Needed: the last gear of a robot vacuum's roller drive, 500,000 a year, which turns the brush roller at 1,250 rpm with 0.045 N m, and 0.12 N m at the motor's limit. On its axis, measured from the gear's thrust face and positive into the greased case, an 8 mm sintered bush lies from -6.1 to -0.1 mm, and the roller's square socket, 5.7 mm wide, opens at -6.7 mm and is pushed on blind by the owner after cleaning. A 17-tooth acetal pinion of module 0.8, 20° and +0.3 profile shift runs 17.2 mm away from 0.1 to 6 mm, where a larger wheel begins, and a fixed 3 mm peg, 4 mm off the axis, ends at 5.5 mm to keep the gear from moving inward.

A centre distance of 17.2 mm with 17 teeth at module 0.8 leaves 26 teeth for this gear, with a profile shift of -0.3. They are 5 mm wide and stay inside the pinion's length.

Gear, shaft and drive peg are one acetal moulding. Acetal runs well in the oil-soaked bush, where the 7.9 mm shaft slides at 0.5 m/s, and no joint has to carry the torque. A 9.4 mm shoulder takes the thrust on the bush.

The peg is 5.4 mm square and 5.2 mm long, without taper, with 0.6 mm chamfers at its tip, so the roller finds it without being seen. At 0.12 N m its torsion is about 120 / (0.208 x 5.4³) = 3.7 MPa, and some 4 MPa with the bore.

A 3 mm bore, widened to 7 mm over its first 3 mm, runs from the gear face to 2 mm short of the tip, and a ring-shaped recess lightens the gear's body. Both avoid thick plastic that would sink and distort the teeth. Between them stays a flat ring, 7 to 11.4 mm across, on which the fixed peg can bear.

CAD program (CadQuery, mm):

```python
"""Roller output gear. Its square peg drives the roller."""

import math
import cadquery as cq

DRAFT = 0.6  # degrees, here only the 3 mm bore takes it


def polar(r, angle):
    return r * math.cos(math.radians(angle)), r * math.sin(math.radians(angle))


SHIFT, BACKLASH = 0.3, 0.06  # profile shift of pinions, thinning of each tooth
ROLLER_2 = (17, 26, 0.8)


def teeth(stage, which, z):
    """Involute outline of a stage's pinion (0) or wheel (1), 20 degrees, with a tooth on +X."""
    count, module, shift = stage[which], stage[2], (SHIFT, -SHIFT)[which]
    pressure, pitch = math.radians(20), count * module / 2
    base, root, tip = pitch * math.cos(pressure), pitch - (1.25 - shift) * module, pitch + (1 + shift) * module
    involute = lambda a: math.tan(a) - a
    thick = module * (math.pi / 2 + 2 * shift * math.tan(pressure)) - BACKLASH
    half = lambda r: math.degrees(thick / (2 * pitch) + involute(pressure) - involute(math.acos(min(base / r, 1))))
    middle = (base + tip) / 2
    outline = cq.Workplane("XY", origin=(0, 0, z)).moveTo(*polar(root, half(base) - 360 / count))
    for at in (360 * k / count for k in range(count)):
        outline = (
            outline.lineTo(*polar(root, at - half(base)))
            .lineTo(*polar(base, at - half(base)))
            .threePointArc(polar(middle, at - half(middle)), polar(tip, at - half(tip)))
            .lineTo(*polar(tip, at + half(tip)))
            .threePointArc(polar(middle, at + half(middle)), polar(base, at + half(base)))
            .lineTo(*polar(root, at + half(base)))
        )
    return outline.close()


body = (
    teeth(ROLLER_2, 1, 0.3).extrude(5)
    .faces("<Z").workplane().circle(9.4 / 2).extrude(0.3)
    .faces("<Z").workplane().circle(7.9 / 2).extrude(6.3)
    .faces("<Z").workplane().rect(5.4, 5.4).extrude(5.2)
    .faces("<Z").edges().chamfer(0.6)
)

groove = cq.Workplane("XY", origin=(0, 0, 2.3)).circle(15.4 / 2).circle(11.4 / 2).extrude(3)
recess = cq.Workplane("XY", origin=(0, 0, 2.3)).circle(7 / 2).extrude(3)

depth = 5.3 + 9.5
bore = cq.Solid.makeCone(
    3 / 2, 3 / 2 - depth * math.tan(math.radians(DRAFT)), depth, cq.Vector(0, 0, 5.3), cq.Vector(0, 0, -1)
)

result = body.cut(groove).cut(cq.Workplane(obj=bore)).cut(recess)
```
